- Job: the grip by which an owner lifts a pool robot out of the water.
- Datum: the back wall of a recess in the robot's front, 2.5 mm thick and leaning back by 0.8°. It has two 4.8 mm holes at one height, 142 mm apart, reached from behind.
- The recess is about 164 mm wide 12 mm below the holes and 178 mm wide 18 mm above them. The grip should span it from side to side.
- The robot's front surface leans back. It lies 49 mm before the wall at the lower of those levels and 39 mm at the upper. The grip should follow it.
- Behind the grip, a wet hand needs 25 mm.
- Load: 110 N, forward or upward, at the middle.
- Sun, chlorinated water; white, with no visible fixings.
- 20,000 a year.

A hand wants a thick bar, and moulding wants thin walls. So the bar is a shell, open at the back, with a 2.8 mm face and five ribs. It is 13 mm deep and 30 mm high, which leaves 25 mm for the fingers at its upper edge and 33 mm at its lower one. ASA keeps its white in the sun.

Pulled forward at the middle, the bar bends over 142 mm: 110 × 142 / 4 = 3,900 N mm, just over 20 MPa at its rear edges. ASA yields above 40.

Two legs run back to the wall. Each is a round post with an upright web, and a flange along the web's top and bottom. An upward pull puts 55 N on each at 36 mm, or 2,000 N mm. If the post alone bore on the wall, the bending there would come to about 28 MPa.

A butted foot takes no pull. To keep so small a one shut, the screw would have to press it on with another 28 MPa, and its upper edge would carry 56, past yield. So post, web and flanges all end flush on the leaning wall, in a foot 17 mm wide and 20 mm high. Web and flanges are 1.6 mm thick there. The bending comes to just under 4 MPa, and a clamping force of some 410 N keeps the foot shut, with about 7 MPa on its upper edge. The lower flange runs into the bar's lower wall and its end wall.

Long 4.2 mm screws enter from behind. The first 21 mm of each hole is clear, so the thread bites deep in the leg, near the bar, and clamps most of the leg's length. The face stays unbroken and is bowed by about 1 mm.

The part in FreeCAD (millimetres):

```python
"""Handle. x runs along the bar, y from the robot's front to its rear, z up. The recess's back wall has its front face at y = -1.2, and its holes are at z = 143."""

import math
import FreeCAD as App
import Part
from FreeCAD import Vector

DRAFT = 0.7  # degrees, on hidden walls
SLOPE = math.tan(math.radians(DRAFT))
PILOT = {4.2: 3.4, 3.5: 2.8, 2.9: 2.4}
RECESS_BACK, RECESS_LEAN = -1.2, 0.8  # the wall leans back by so many degrees
HANDLE_LOW, HANDLE_HIGH, HANDLE_DEPTH = (81.6, -47.3, 131), (88.9, -39, 161), 13  # half length, y, z of its edges
HANDLE_SCREW_X, HANDLE_SCREW_Z = 71, 143


def post(d, root, tip, slope=SLOPE):
    """A round post or core pin along z, d across at its tip and wider at its root."""
    height = abs(tip - root)
    return Part.makeCone(d / 2 + slope * height, d / 2, height, Vector(0, 0, root), Vector(0, 0, tip - root))


def pilot(size, mouth, end):
    """The cored hole for a thread-forming screw, of its nominal size half way down."""
    return post(PILOT[size] - 0.8 * SLOPE * abs(end - mouth), mouth, end, 0.8 * SLOPE)


def slab(w, l, root, tip, at=(0, 0)):
    """A block along z, w by l at its root and narrower at its tip."""
    x, y = at
    sections = []
    for z in (root, tip):
        inset = SLOPE * abs(z - root)
        a, b = w / 2 - inset, l / 2 - inset
        corners = [Vector(x + i * a, y + j * b, z) for i, j in ((-1, -1), (1, -1), (1, 1), (-1, 1))]
        sections.append(Part.makePolygon(corners + corners[:1]))
    return Part.makeLoft(sections, True, True)


def handle_front(back):
    """What lies in front of the handle's bowed face, or of a surface that far behind it."""
    (_, y0, z0), (_, y1, z1) = HANDLE_LOW, HANDLE_HIGH
    rake = (y1 - y0) / (z1 - z0)
    start = Vector(-140, y0 + back - 6 * rake + 0.8, z0 - 6)
    end = Vector(-140, y1 + back + 6 * rake + 0.8, z1 + 6)
    chord = end - start
    middle = (start + end) * 0.5 + Vector(0, -chord.z, chord.y).normalize() * 1.8
    face = Part.Arc(start, middle, end).toShape()
    rest = Part.makePolygon([
        end,
        Vector(-140, end.y, 220),
        Vector(-140, -100, 220),
        Vector(-140, -100, 80),
        Vector(-140, start.y, 80),
        start,
    ])
    return Part.Face(Part.Wire([face] + rest.Edges)).extrude(Vector(280, 0, 0))


def bar_outline(inset, y, grow):
    """The bar's rounded outline at y, offset outwards by grow."""
    (x0, _, z0), (x1, _, z1) = HANDLE_LOW, HANDLE_HIGH
    low = Vector(x0 - inset + 0.3, y, z0 + inset)
    high = Vector(x1 - inset + 0.3, y, z1 - inset + 0.3)
    r = 2 if inset else 4

    # the bowed end, 0.8 proud of its chord
    chord = high - low
    out = Vector(chord.z, 0, -chord.x).normalize()
    end_r = (chord.Length ** 2 / 4 + 0.8 ** 2) / (2 * 0.8)
    centre = (low + high) * 0.5 - out * (end_r - 0.8)

    # the corners, each from the flat side to the bowed end
    corners = []
    for z, up in ((low.z + r, -1), (high.z - r, 1)):
        c = Vector(centre.x + math.sqrt((end_r - r) ** 2 - (z - centre.z) ** 2), y, z)
        flat = Vector(0, 0, up)
        side = (c - centre).normalize()
        corners.append([c + n * (r + grow) for n in (flat, (flat + side).normalize(), side)])

    right = corners[0] + [centre + out * (end_r + grow)] + corners[1][::-1]
    left = [Vector(-p.x, p.y, p.z) for p in reversed(right)]
    edges = []
    for points, following in ((right, left), (left, right)):
        for i in (0, 2, 4):
            edges.append(Part.Arc(points[i], points[i + 1], points[i + 2]).toShape())
        edges.append(Part.LineSegment(points[-1], following[0]).toShape())
    return Part.Wire(edges)


def handle_bar(inset):
    taper = -1 if inset else 2
    grow = -30 * math.tan(math.radians(taper))
    return Part.makeLoft([bar_outline(inset, -52, 0), bar_outline(inset, -22, grow)], True, True)


def make_handle():
    along = App.Placement(Vector(0, 0, HANDLE_SCREW_Z), App.Rotation(Vector(1, 0, 0), -90))
    legs = [along * App.Placement(Vector(s * HANDLE_SCREW_X, 0, 0), App.Rotation()) for s in (-1, 1)]

    room = handle_bar(3.2).cut(handle_front(2.8))
    for x in range(-2, 3):  # ribs
        rib = slab(1.8, 70, -52, -20, (x * HANDLE_SCREW_X / 2, 0))
        room = room.cut(rib.transformed(along.toMatrix()))

    handle = handle_bar(0).common(handle_front(HANDLE_DEPTH)).cut(handle_front(0))
    bowed = [f for f in handle.Faces if isinstance(f.Surface, Part.Cylinder)]
    handle = handle.makeFillet(1.2, max(bowed, key=lambda f: f.Area).Edges)
    handle = handle.cut(room)

    # legs for the screws: post, web and two flanges, 17 wide and 20 high at the foot
    end = RECESS_BACK + 0.2
    parts = []
    for leg in legs:
        for shape in (
            post(9.4, -50, end),
            slab(2.8, 20, -50, end),
            slab(18.2, 2.8, -50, end, (0, -9.2)),
            slab(18.2, 2.8, -50, end, (0, 9.2)),
        ):
            parts.append(shape.transformed(leg.toMatrix()))
    feet = parts[0].multiFuse(parts[1:]).cut(handle_front(1.4))
    wall = Part.makeBox(200, 40, 5, Vector(-100, -20, 0))
    lean = along * App.Placement(Vector(0, 0, RECESS_BACK), App.Rotation(Vector(1, 0, 0), -RECESS_LEAN))
    feet = feet.cut(wall.transformed(lean.toMatrix()))  # the feet end flush on the leaning wall
    handle = handle.fuse(feet).removeSplitter()

    for leg in legs:
        for shape in (post(5, RECESS_BACK + 1, RECESS_BACK - 21), pilot(4.2, RECESS_BACK - 20, -42.2)):
            handle = handle.cut(shape.transformed(leg.toMatrix()))
    return handle.removeSplitter()


result = make_handle()
Part.show(result)
```
